A 2 mm rubber-jacketed sensor lead crosses the flat top of a prosthetic foot's deck and must be held there, so that a tug doesn't reach the switch at its end. The deck offers one M3 thread; the lead runs straight past it, 5.5 mm in front of the screw's centre, and the base of the leg's mounting begins 10.5 mm in front of that same centre. Thirty a year are needed, for a place that sees sweat and the odd knock.

The lead passes beside the one screw, so a small block bridges over it. A groove 2.5 mm wide and 1.7 deep runs along its underside, 5.5 mm in front of the screw. The 2 mm jacket is squeezed by 0.3 mm when the block lies flat on the deck. The groove's depth sets the grip, and a firm turn of the screw cannot crush the wires.

The block is 13 mm long, 10 wide and 6 high. Its front end stops 9 mm ahead of the screw, 1.5 mm short of the leg's mounting. The 10 mm width gives the lead that much length to be held by.

It is milled from 6061-T6 and tumbled, so no sharp edge meets the jacket.

The model, in build123d:

```python
"""Lead clamp. Squeezes the near switch's lead onto the deck; drawn about its screw."""

from build123d import *

CLAMP_SCREW, CLAMP_LEAD_X, CLAMP_H, LEAD_W, LEAD_GROOVE = (36, -4), 30.5, 6, 2.5, 1.7
THREADS = {2: (0.4, 1.6, 2.4), 2.5: (0.45, 2.05, 2.7), 3: (0.5, 2.5, 3.4), 4: (0.7, 3.3, 4.5), 5: (0.8, 4.2, 5.5), 6: (1, 5, 6.6), 8: (1.25, 6.8, 9)}
UP = (Align.CENTER, Align.CENTER, Align.MIN)


def clearance(d):
    return THREADS[d][2] / 2


groove = CLAMP_LEAD_X - CLAMP_SCREW[0]
with BuildPart() as clamp:
    with BuildSketch():
        with Locations((-2.5, 0)):
            RectangleRounded(13, 10, 1.5)
    extrude(amount=CLAMP_H)
    with Locations((groove, 0, 0)):
        Box(LEAD_W, 10, LEAD_GROOVE, align=UP, mode=Mode.SUBTRACT)
    Hole(clearance(3))

result = clamp.part
```
